Dust must not fall back out of a robot vacuum's bin when the bin is carried to the waste, yet air and dirt must enter freely while the fan runs. The inlet is a port in the bin's nearly upright front wall, 140 mm wide and 12.5 mm high. Measured from the port's lower edge, the bin's floor is 1.4 mm below and the filter's underside 17.3 mm above; the side walls stand about 155 mm apart. The closure works on the inside, swings in by up to 70° and sees grit and damp fluff; we need 50,000 a year.

A hinged door would need pins that hair can jam, so I let a rubber sheet bend instead. It is EPDM, 0.5 mm thick and 144 by 17.2 mm, cut on a steel-rule die.

It covers the port by 2 mm at each side and 0.7 mm below, and still clears the floor. The top 3 mm are glued to the wall above the port, ending 0.8 mm under the filter. That leaves 14.2 mm free to swing.

The draught has to open it easily. With a modulus of 5 MPa the strip's bending stiffness is 5 x 144 x 0.5³ / 12 = 7.5 N mm², so a mere 50 Pa moves the lower edge by about 5 mm. When the fan stops, the sheet springs back and lies against the wall. The corners are rounded by 1 mm, so that they don't start to peel.

CAD program (FreeCAD, mm):

```python
"""Inlet flap. The draught opens it; it keeps the dust in when the bin is out.

Drawn flat about its own middle, which lies 7.9 mm above the port's lower edge; y points up the wall.
"""

import FreeCAD as App
import Part
from FreeCAD import Vector

FLAP = (144, 17.2, 0.5)


def centred(w, h, z0, z1, radius):
    box = Part.makeBox(w, h, z1 - z0, Vector(-w / 2, -h / 2, z0))
    corners = [e for e in box.Edges if abs(e.tangentAt(e.FirstParameter).z) > 0.5]
    return box.makeFillet(radius, corners)


flap = centred(*FLAP[:2], 0, FLAP[2], 1)

result = flap
Part.show(result)
```
